Below its base plate the scrubber is open at the side. Cover wheel and brushes on the right, and keep spray in. The brushes also have shrouds on their deck, with rubber strips that end 24 over the floor at work. Distances are out from the centre line, y is positive to the rear, heights are from the floor.

Hang it from the base plate's underside at 215, by M5 screws 281 out at y -240, 120 and 380. They go up into nuts that are already there. In front, the bumper ends at y -325 with its face at 296. The tyre's outer face is at 288. Behind, a sonar 22 mm across, on a lug 24 wide, looks out sideways at y 433, 190 high.

A squeegee wider than the robot sweeps underneath from y 110 back. Lifted and tilted, its wing reaches 98. The rollers on it pass under y 418 about 250 out, and reach 104.3 once they are set up for worn blades. Further forward, leave more room over the floor. Expect knocks and constant wet. 50 a year.

The squeegee sets the lower edge. From y 230 back the hem stays at 100 to 108, just over the wing's 98. Ahead of that it climbs to 120 at y 52 and 182 at the front, so it still covers the top of the wheel. It can't cover the brushes, which reach 53 at work and 93 lifted: below the hem, only the shrouds on their deck hold the spray.

It is 1.21 mm DC01, laser-cut, bent and coated, with the cut edges brushed round. The outer face lies at 296, in line with the bumper, and the inner one clears the tyre by 6.8. The front edge starts 1 mm behind the bumper.

A top flange, 28 wide, lies flat under the base plate. Its 5.5 holes let the screws through to the nuts above, so three screws free the skirt. At the rear the sheet turns in at y 418 and runs to 175 from the centre line. That closes the corner against spray, stiffens the free end, and stops 4 mm short of the sonar and 3 short of its lug. The turned-in end's lower edge, at 108, clears the squeegee's rollers by 3.7. At 105 it would leave them only 0.7, which the bends and the lift can use up.

The part in CadQuery (millimetres):

```python
"""Right skirt."""

import math
import cadquery as cq

SKIN = 1.21
BEND_R = 1.6
SKIN_SETBACK = SKIN + BEND_R
CLEAR = {3: 3.4, 4: 4.5, 5: 5.5, 6: 6.6, 8: 9, 10: 11}
PANEL_FOOT_X, PANEL_SCREW_X = 268, 281
PANEL_SCREW_YS = (-240, 120, 380)  # in the top flange
SKIRT_X, SKIRT_REAR_Y, SKIRT_RETURN_X = 296, 418, 175
SKIRT_HEM = [(230, 100), (52, 120), (-324, 182)]  # y, z
SKIRT_REAR_Z = 108  # over the squeegee's rollers, which reach 104.3
BASE_Z = 215


def flange(plane, face, end_x):
    """The section of an edge flange and its bend: its outside lies at face, and it ends at end_x."""
    x, y = -SKIRT_X + SKIN_SETBACK, face - SKIN_SETBACK  # the bend's centre
    outer, inner = SKIN_SETBACK * math.sqrt(0.5), BEND_R * math.sqrt(0.5)
    return (
        plane.moveTo(-SKIRT_X, y)
        .threePointArc((x - outer, y + outer), (x, face))
        .lineTo(end_x, face)
        .lineTo(end_x, face - SKIN)
        .lineTo(x, face - SKIN)
        .threePointArc((x - inner, y + inner), (x - BEND_R, y))
        .close()
    )


top, end = BASE_Z - SKIN_SETBACK, SKIRT_REAR_Y - SKIN_SETBACK
front = SKIRT_HEM[-1][0]

skirt = (
    cq.Workplane("YZ", origin=(-SKIRT_X, 0, 0))
    .polyline([(end, top), (end, SKIRT_REAR_Z), *SKIRT_HEM, (front, top)])
    .close()
    .extrude(SKIN)
)

top_flange = flange(
    cq.Workplane("XZ", origin=(0, front, 0)), BASE_Z, -PANEL_FOOT_X
).extrude(-(end - SKIN - front))
rear_flange = flange(
    cq.Workplane("XY", origin=(0, 0, SKIRT_REAR_Z)), SKIRT_REAR_Y, -SKIRT_RETURN_X
).extrude(top - SKIN - SKIRT_REAR_Z)

screw_holes = (
    cq.Workplane("XY", origin=(0, 0, BASE_Z))
    .pushPoints([(-PANEL_SCREW_X, y) for y in PANEL_SCREW_YS])
    .circle(CLEAR[5] / 2)
    .extrude(12, both=True)
)

result = skirt.union(top_flange).union(rear_flange).cut(screw_holes)
```
